The left thumb's button on a toy handset: it must be easy to see and must not come out. Origin on the axis of the rubber dome beneath it, z from the handset's seam.

The face has an opening with corners at (−1.8, 14.5), (7.4, 11.5), (8.8, 9.1), (11, −0.7), (5.5, −13.5), (−9, −13.1), (−10.2, −9.5), (−9, 1) and (−8.6, 10.5), rounded to about 1.2 mm and 0.1 mm larger all round. The wall there runs from z 11.1 to 13.

The dome is the return spring. Its top should be held at z 8.6, and it may be pressed by 1.3 mm and no further. The circuit board's surface is at z 3.6, free of parts at (0, ±7).

Normal thumb force is 1.5 N, but allow for 50 N, also off centre. 100,000 a year.

Fifty newtons would crush the dome, so the button needs its own stop. Two ribs, curved round the dome's axis at a radius of 7 mm, run from x −6 to 6. They end at z 4.9, 1.3 mm above the board, and land on it at the end of the stroke. Being long and far apart, they also limit tilting, both lengthwise and sideways.

Two 2 mm legs at (0, ±7) would be simpler. Under a push in the middle, even one leg alone would see only 50/2.6 mm² = 19 MPa at its tip, which ABS carries. But both would stand at x 0. Pushed 8 mm to one side, the button would pivot on them against the far flange, 10 mm beyond. One leg could then get 50 × 18/10 = 90 N, or 35 MPa, and it would land on its rim, 7° askew. ABS yields at about 40 MPa, so the leg might be crushed or bent.

On the ribs, the same push gives 50 × 18/16 = 56 N, which they share. The worst push is on a corner of the cap, 15 mm from the axis, with the far flange 14 mm beyond it: 50 × 29/21 = 69 N on one rib. Even on a third of its 9.9 mm² tip that is 21 MPa. The ribs reach x ±6 so that no such push lands on a rib's very end. They are curved because they stand 8.7 mm tall. If its tip slips on the board, a straight one buckles at π² × 2200 MPa × 0.51 mm⁴/(4 × 8.7² mm²) = 37 N. The curve raises the 0.51 mm⁴ to about 11, and the load to about 790 N.

The brief frees the board only at (0, ±7). Its designer is therefore asked to keep it free of parts under the whole ribs: between 6 and 8 mm from the dome's axis, from x −6.5 to 6.5.

A hollow post in the middle reaches down to z 8.6 and holds the dome slightly pressed. That pushes the button up against the face from inside, where a flange 1.2 mm wide and 1.2 mm thick keeps it in.

The cap follows the opening with a gap of 0.2 mm all round, and stands 2 mm proud with a 1.2 mm bevel. It is hollow, with a 1.4 mm top and sides of about 1.5 mm, so that the visible face doesn't sink. What stands under the top is thinner for the same reason: the ribs are 0.9 mm thick there, and the post's 3 mm bore leaves it a wall of 0.85 mm. The face would sink over 2 mm legs, and a little over the post if a 2.2 mm bore left it 1.25 mm. Red ABS gives the colour without paint. The mould parts at the flange.

The part in build123d (millimetres):

```python
"""Forward button."""

import math
from build123d import *

INNER_WALL = 1.4  # thickness of the button's top
DRAFT = 1
BORE_DRAFT = 0.6
BOARD_T = 1.6
HANDSET_WALL = 1.9
FACE_Z = 13
BUTTON_PLANS = {"forward": [(-23.8, 19), (-14.6, 16), (-13.2, 13.6), (-11, 3.8), (-16.5, -9), (-31, -8.6), (-32.2, -5), (-31, 5.5), (-30.6, 15)],
                "turn": [(17, 18.3), (26.8, 15.6), (30.2, 5.2), (29, -5.5), (22.4, -8.8), (15.4, -10.3), (10.5, -8.8), (7.3, 7.8), (11.6, 16)]}
BUTTON_AT = {"forward": (-22, 4.5), "turn": (19, 4.5)}
BUTTON_TOP, BUTTON_BEVEL, BUTTON_FLANGE, BUTTON_TRAVEL = 15, 1.2, 1.1, 1.3
RIB_RADIUS, RIB_HALF, RIB_T = 7, 6, 0.9  # the stop ribs: radius round the dome's axis, reach to either side, thickness at the top
BUTTON_FLANGE_Z = FACE_Z - HANDSET_WALL - 1.2
DOME_H = 5
HANDSET_BOARD_Z = 2
SUBTRACT = Mode.SUBTRACT
ON_BASE = (Align.CENTER, Align.CENTER, Align.MIN)


def tan(degrees):
    return math.tan(math.radians(degrees))


def post(d, z0, z1, mode=Mode.ADD, draft=BORE_DRAFT):
    """A round boss or hole that is d across at z0 and narrows toward z1."""
    end = d - 2 * abs(z1 - z0) * tan(draft)
    lower, upper = (d, end) if z1 > z0 else (end, d)
    with Locations((0, 0, min(z0, z1))):
        if draft:
            Cone(lower / 2, upper / 2, abs(z1 - z0), align=ON_BASE, mode=mode)
        else:
            Cylinder(d / 2, abs(z1 - z0), align=ON_BASE, mode=mode)


def prism(outline, z0, z1, draft=0.0):
    """An outline drawn from z0 to z1, narrowing by the draft."""
    face = outline.faces()[0]
    if not draft:
        return Solid.extrude(face.moved(Location((0, 0, z0))), (0, 0, z1 - z0))
    solid = Solid.extrude_taper(face if face.normal_at().Z > 0 else -face, (0, 0, abs(z1 - z0)), draft)
    return (solid if z1 > z0 else solid.mirror(Plane.XY)).moved(Location((0, 0, z0)))


def polygon(corners, radius=0.0, grow=0.0):
    """A polygon with rounded corners, its sides moved out by grow. A corner may carry its own radius."""
    points = [Vector(*c[:2]) for c in corners]
    hand = math.copysign(1, sum(a.cross(b).Z for a, b in zip(points, points[1:] + points[:1])))
    moved, radii = [], []
    for k, corner in enumerate(corners):
        before, after = (points[k] - points[k - 1]).normalized(), (points[(k + 1) % len(points)] - points[k]).normalized()
        out = (before + after).cross(Vector(0, 0, hand))
        moved.append(points[k] + out * (grow / (1 + before.dot(after))))
        given = corner[2] if len(corner) > 2 else radius
        radii.append(given and max(given + grow * math.copysign(1, before.cross(after).Z * hand), 0.3))
    with BuildSketch() as sketch:
        Polygon(*(moved if hand > 0 else moved[::-1]), align=None)
        for point, r in zip(moved, radii):
            if r:
                fillet(sketch.vertices().sort_by_distance(point)[0], r)
    return sketch.sketch


def tapered(corners, z0, z1, draft, radius=0.0, grow=0.0):
    """An uneven polygon lofted from z0 to z1, narrowing by the draft."""
    rings = [polygon(corners, radius, g).wire().moved(Location((0, 0, z))) for z, g in ((z0, grow), (z1, grow - abs(z1 - z0) * tan(draft)))]
    return Solid.make_loft(rings, ruled=True)


name = "forward"

x, y = BUTTON_AT[name]
plan = [(u - x, v - y) for u, v in BUTTON_PLANS[name]]
under, board_top = FACE_Z - HANDSET_WALL, HANDSET_BOARD_Z + BOARD_T
with BuildPart() as rib:  # it lands on the board at the end of the stroke
    ends = BUTTON_TOP - 1, board_top + BUTTON_TRAVEL
    post(2 * RIB_RADIUS + RIB_T, *ends)
    post(2 * RIB_RADIUS - RIB_T, *ends, SUBTRACT, -BORE_DRAFT)  # widens downward, so that the rib thins toward its tip
    add(tapered([(-RIB_HALF, 0), (RIB_HALF, 0), (RIB_HALF, 9), (-RIB_HALF, 9)], BUTTON_TOP, board_top, BORE_DRAFT), mode=Mode.INTERSECT)
with BuildPart() as cap:
    add(tapered(plan, under, BUTTON_TOP - BUTTON_BEVEL, BORE_DRAFT, 1.2, -0.1))
    add(tapered(plan, BUTTON_TOP - BUTTON_BEVEL, BUTTON_TOP, 48, 1.2, -0.1 - (BUTTON_TOP - BUTTON_BEVEL - under) * tan(BORE_DRAFT)))
    add(prism(polygon(plan, 1.2, BUTTON_FLANGE), BUTTON_FLANGE_Z, under))
    add(tapered(plan, BUTTON_FLANGE_Z, BUTTON_TOP - INNER_WALL, DRAFT, 2, -1.6), mode=SUBTRACT)
    post(4.6, BUTTON_TOP - 1, board_top + DOME_H)
    post(3, board_top + DOME_H, BUTTON_TOP - INNER_WALL, SUBTRACT)  # leaves a thin wall, so that the face doesn't sink
    add([rib.part, rib.part.moved(Rot(0, 0, 180))])

result = cap.part
```
